This cover shields the shoulder motor of a polishing robot from knocks and falling brass dust. Measured from the motor's axis and from the housing rim that it closes, the rim spans x = -135 to 122 and z = -123 to 123 and has M6 threads at (-99, 80), (90, 86), (97, -95) and (-122, -35); the motor is 130 mm square for 130 mm beyond the rim and then 80 mm round up to 165 mm, with plugs reaching x = -81, while the round cap of a second, upright motor, 80 mm across, rises from below to z = -93, centred at x = -84 and 49 mm from the rim. It carries no load but its own weight, has to come off for service, and 1,200 are made a year.

A deep, rounded shell without load suits a sand casting in A356 with 5 mm walls. It is 174 mm deep and tapers in steps round the motor, which leaves about 4 mm behind the motor's end. The mould parts at the rim, and the taper lets the pattern draw. For the same reason the notches by three of the screws run out through the skin: over a notch only 32 mm high at (-99, 80), the wall would close, about 9 mm deep, and the pattern would tear the sand out of it.

Screws from the outer skin would be 100 mm long or more. Instead, notches and a deep counterbore bring the heads down to 20 mm above the rim, so M6 x 30 screws do. Solid posts inside surround them.

The underside is open where the upright motor's cap enters, with 3 mm above it and 5 mm beside it. Dust can therefore get in there, and the motor must be sealed by itself. Nothing else opens the side wall, since even a 5 mm hole through it would let in dust too.

Only the rim, the screw seats and the holes are machined. The outside is painted.

The part in CadQuery (millimetres):

```python
"""Motor cover.

The brief's datum, the shoulder motor's axis at the rim, is at (150, 80, 525) here, and the cover rises from the rim toward +Y.
J2 is the shoulder motor, J1 the upright one.
"""

import math
import cadquery as cq

CENTRE = (0, 0)


def polar(radius, angle, about=CENTRE):
    return about[0] + radius * math.cos(math.radians(angle)), about[1] + radius * math.sin(math.radians(angle))


def bearing_to(a, b):
    return math.degrees(math.atan2(b[1] - a[1], b[0] - a[0]))


def box(u0, v0, u1, v1):
    return [(u0, v0), (u1, v0), (u1, v1), (u0, v1)]


def inset(corners, by):
    """The corners of an anticlockwise outline with every side moved inward."""
    moved = []
    for before, here, after in zip(corners[-1:] + corners[:-1], corners, corners[1:] + corners[:1]):
        a, b = polar(1, bearing_to(before, here) + 90), polar(1, bearing_to(here, after) + 90)
        k = by / (1 + a[0] * b[0] + a[1] * b[1])
        moved.append((here[0] + k * (a[0] + b[0]), here[1] + k * (a[1] + b[1])))
    return moved


MAIN_MOTOR_LENGTH = 185
GEAR_MODULE = 1.5
J1_GEAR, J1_IDLER, J1_PINION = 107, 28, 30  # teeth


def centres(a, b):
    return GEAR_MODULE * (a + b) / 2


DECK = 247
J1_MOTOR_ANGLE = 63  # where it can be lifted out past the J2 motor
J1_IDLER_AT = polar(centres(J1_GEAR, J1_IDLER), J1_MOTOR_ANGLE)
J1_MOTOR = polar(centres(J1_IDLER, J1_PINION), J1_MOTOR_ANGLE, J1_IDLER_AT)
COLUMN_TOP = 402
TURRET_SEAM = 80
TURRET_OUTLINE = [(15, COLUMN_TOP), (240, COLUMN_TOP), (272, 440), (272, 596), (222, 648), (72, 648), (15, 584)]
COVER_ROWS = [
    (TURRET_SEAM, TURRET_OUTLINE),
    (162, [(20, 404), (238, 404), (268, 441), (268, 592), (220, 643), (76, 643), (20, 581)]),
    (220, [(72, 425), (222, 425), (244, 450), (244, 582), (206, 622), (104, 622), (72, 584)]),
    (254, [(100, 455), (198, 455), (218, 476), (218, 566), (190, 594), (126, 594), (100, 566)])]
COVER_WALL = 5
COVER_NOTCHES = [(138, box(-8, -8, 8, 30), 150), (44, box(-8, -8, 8, 30), 150), (-40, box(-8, -8, 8, 30), 150)]  # at the screws: facing, section, length, which takes them out through the skin
DRAFT = 0.022  # slope of cast walls from the parting of their mould, 1.25 degrees
CLEARANCE = 6.6
SPOT_FACE = 12
MOTOR_COVER_SCREWS = [(51, 605), (240, 611), (247, 430), (28, 490)]
SCREW_HEAD = TURRET_SEAM + 20


def rods(spots, d, start, end):
    """Cylinders along Y between two levels."""
    return cq.Workplane("XZ", origin=(0, start, 0)).pushPoints(spots).circle(d / 2).extrude(start - end)


def outline(level, corners, radius):
    wire = cq.Wire.makePolygon([cq.Vector(x, level, z) for x, z in corners], close=True)
    face = cq.Face.makeFromWires(wire)
    return face.fillet2D(radius, face.Vertices()).outerWire()


def lofted(rows):
    """A body through rows (level, corners, corner radius)."""
    return cq.Workplane(obj=cq.Solid.makeLoft([outline(*row) for row in rows], True))


def notch(spot, facing, corners, narrow, wide, radius):
    """A cast pocket that has its outline at level narrow."""
    rows = [(narrow, corners, radius), (wide, inset(corners, -DRAFT * (wide - narrow)), radius)]
    return lofted(rows).rotate((0, 0, 0), (0, 1, 0), 90 - facing).translate((spot[0], 0, spot[1]))


levels = [level for level, _ in COVER_ROWS]
inner = [(1, COVER_WALL), (2, COVER_WALL), (2, COVER_WALL - 0.5), (COVER_WALL, 2)]  # an even wall on the slopes
notch_floor = SCREW_HEAD + 2

room = lofted([(level - less, inset(corners, wall), 34 - wall) for (level, corners), (less, wall) in zip(COVER_ROWS, inner)])
room = room.cut(rods(MOTOR_COVER_SCREWS, 25, levels[0] - 2, levels[3]))
for spot, (facing, corners, length) in zip(MOTOR_COVER_SCREWS, COVER_NOTCHES):
    room = room.cut(notch(spot, facing, inset(corners, -6), notch_floor - COVER_WALL, notch_floor + length + COVER_WALL, 8))

# J1 encoder
encoder = (
    cq.Workplane("XY", origin=(0, 0, COLUMN_TOP - 1))
    .polyline(box(-20, 60, J1_MOTOR[0] + 45, J1_MOTOR[1] + 45))
    .close()
    .extrude(DECK + MAIN_MOTOR_LENGTH + 3 - (COLUMN_TOP - 1))
    .edges("|Z")
    .fillet(16)
)

casting = (
    lofted([(level, corners, 34) for level, corners in COVER_ROWS])
    .faces(">Y")
    .edges()
    .fillet(10)
    .cut(room)
    .cut(encoder)
)
for spot, (facing, corners, length) in zip(MOTOR_COVER_SCREWS, COVER_NOTCHES):
    casting = casting.cut(notch(spot, facing, corners, notch_floor, notch_floor + length, 3))

result = (
    casting
    .cut(rods(MOTOR_COVER_SCREWS, CLEARANCE, TURRET_SEAM, SCREW_HEAD))
    .cut(rods(MOTOR_COVER_SCREWS, SPOT_FACE, SCREW_HEAD, 215))
)
```
